- Holds a small servo motor upright, shaft down, in a robot's arm, and lets the fitter tension its belt.
- Datum: motor axis; x along the arm, y to the left.
- Motor: 40 mm square, flange 5 mm thick, pilot 30 mm by 2.5 mm high, two M4 screws on a 46 mm circle, at 45° and 225°. It stands on top of the part.
- Two pillars below with M4 threads, at (±27, 17) mm.
- The belt runs off at −51° from x, 11 mm below the motor's face. It loads the shaft with 119 N when set; the motor's torque is 0.48 N m, three times that for moments.
- A neighbouring motor's flange must lift out past the part: 72 mm across with flats at ±20.5 mm in x, centred at (−44.6, −28.7).
- The cover's wall stands at y = 27 mm.
- The belt's other pulley turns about (32.3, −39.9) mm. Its rim, 72 mm across, runs 1.5 mm below the part's underside; its middle, 45 mm across, comes level with that underside, and a 20 mm hub rises past the part. The part's corner must stay clear of both.
- A hexagon post, 7 mm across flats, passes the part at (−13.4, −26.9) mm.
- Indoors; 3,000 a year.

A flat plate does all of this, so I laser cut it from 4 mm S235. The motor's M4 screws find 4 mm of steel thread directly in the plate, which saves nuts that nobody could reach beside the belt.

For tensioning, the whole plate slides on its pillars. The two holes over them are slots, 4.5 mm wide and 3 mm long between centres, and they point along the belt at −51°. The motor then moves straight away from the other pulley.

The centre hole is 30.4 mm, which clears the pilot; the plate is thicker than the pilot is high, so the pilot doesn't stand out below. The ears reach sideways only beyond y = 3 mm. Below that the left edge stays at x = −20.5 mm, and the neighbour's flange passes with about 3 mm to spare. The plate is zinc plated.

The part in build123d (millimetres):

```python
"""Roll motor plate."""

import math
from collections import namedtuple
from build123d import *

UP = (0, 0, 1)
DOWN = (0, 0, -1)
PITCH = {3: 0.5, 4: 0.7, 5: 0.8, 8: 1.25}  # ISO metric coarse
CLEAR = {3: 3.4, 4: 4.5, 5: 5.5, 8: 9}  # ISO 273 medium


def polar(radius, angle, centre=(0, 0)):
    return (centre[0] + radius * math.cos(math.radians(angle)), centre[1] + radius * math.sin(math.radians(angle)))


def bolt_circle(diameter, count, start=0, centre=(0, 0)):
    return [polar(diameter / 2, start + 360 * k / count, centre) for k in range(count)]


def both_sides(*points, flip=1):
    """Each point and its mirror image; flip is the coordinate that changes sign."""
    return [tuple(side * v if k == flip else v for k, v in enumerate(p)) for p in points for side in (1, -1)]


def level(z, points):
    return [(x, y, z) for x, y in points]


def slope(degrees):
    return math.tan(math.radians(degrees))


Holes = namedtuple("Holes", "at way d depth kind", defaults=["drill"])
Servo = namedtuple("Servo", "square corner flange length encoder pilot circle screw screws shaft reach key end_screw brake", defaults=[0])
SMALL_SERVO = Servo(40, 54, 5, 81, 20, 30, 46, 4, 2, 8, 30, 3, 3)  # 150 W, 40 mm frame
ROLL_ANGLE_1 = -51
MOTOR_PLATE_T, SLOT_PLAY = 4, 3
ROLL_EARS = both_sides((27, 17), flip=0)


def servo_points(servo, centre=(0, 0)):
    return bolt_circle(servo.circle, servo.screws, 45, centre)


MOTOR_HOLES = Holes(level(MOTOR_PLATE_T, servo_points(SMALL_SERVO)), DOWN, 4, MOTOR_PLATE_T, "tap through")


def turned(*profile):
    """A solid of revolution about z, from (radius, z) corners."""
    return Solid.revolve(Face(Wire.make_polygon([(r, 0, z) for r, z in profile])), 360, Axis.Z)


def drill_size(holes):
    return round({"tap": holes.d - PITCH.get(holes.d, 0), "ream": holes.d - 0.2}.get(holes.kind.split()[0], holes.d), 1)


def drill_depth(holes):
    """How deep the drill's full diameter goes."""
    return holes.depth + {"tap": 1.6 * PITCH.get(holes.d, 0), "ream": 1}.get(holes.kind, 0)


def seats(holes, above=0):
    """A place on each hole's axis, so far above its mouth, with z pointing out."""
    return [Plane(Vector(p) - Vector(holes.way) * above, z_dir=-Vector(holes.way)).location for p in holes.at]


def drill(*patterns):
    """Cuts the holes from the part that is being built; blind ones end in the drill's point."""
    cutters = []
    for holes in patterns:
        r, core, deep = holes.d / 2, drill_size(holes) / 2, drill_depth(holes)
        end = [(0, -deep - core * slope(20))] if holes.kind in ("tap", "ream", "blind") else [(0, -deep)]
        pilot = [(core, -holes.depth), (core, -deep)] if deep > holes.depth else []
        cutter = turned((0, 0.01), (r, 0.01), (r, -holes.depth), *pilot, *end)
        cutters += [place * cutter for place in seats(holes)]
    add(cutters, mode=Mode.SUBTRACT)


def outline(corners, radius=0):
    """A polygon with round corners; a corner may bring its own radius."""
    with BuildSketch(mode=Mode.PRIVATE) as sketch:
        Polygon(*[c[:2] for c in corners], align=None)
        for c in corners:
            if r := (c[2] if len(c) > 2 else radius):
                fillet(sketch.vertices().sort_by_distance((*c[:2], 0))[0], r)
    return sketch.face() if sketch.face().normal_at().Z > 0 else -sketch.face()


def plate(plan, thickness, *tapped):
    with BuildPart() as sheet:
        extrude(plan, thickness, dir=UP)
        if tapped:
            drill(*tapped)
    return sheet.part


ROLL_PLATE_EDGE = [(-20.5, -20.5), (11, -20.5), (20.5, -10), (20.5, 3), (33.5, 10, 5), (33.5, 23, 5), (-33.5, 23, 5), (-33.5, 10, 5), (-20.5, 3)]


def motor_plate_plan(edge, ears, belt_angle):
    """The slots run along the belt."""
    with BuildSketch(mode=Mode.PRIVATE) as plan:
        add(outline(edge, 3))
        Circle(SMALL_SERVO.pilot / 2 + 0.2, mode=Mode.SUBTRACT)
        with Locations(*ears):
            SlotCenterToCenter(SLOT_PLAY, CLEAR[4], rotation=belt_angle, mode=Mode.SUBTRACT)
    return plan.face()


def roll_plate_plan():
    return motor_plate_plan(ROLL_PLATE_EDGE, ROLL_EARS, ROLL_ANGLE_1)


result = plate(roll_plate_plan(), MOTOR_PLATE_T, MOTOR_HOLES)
```
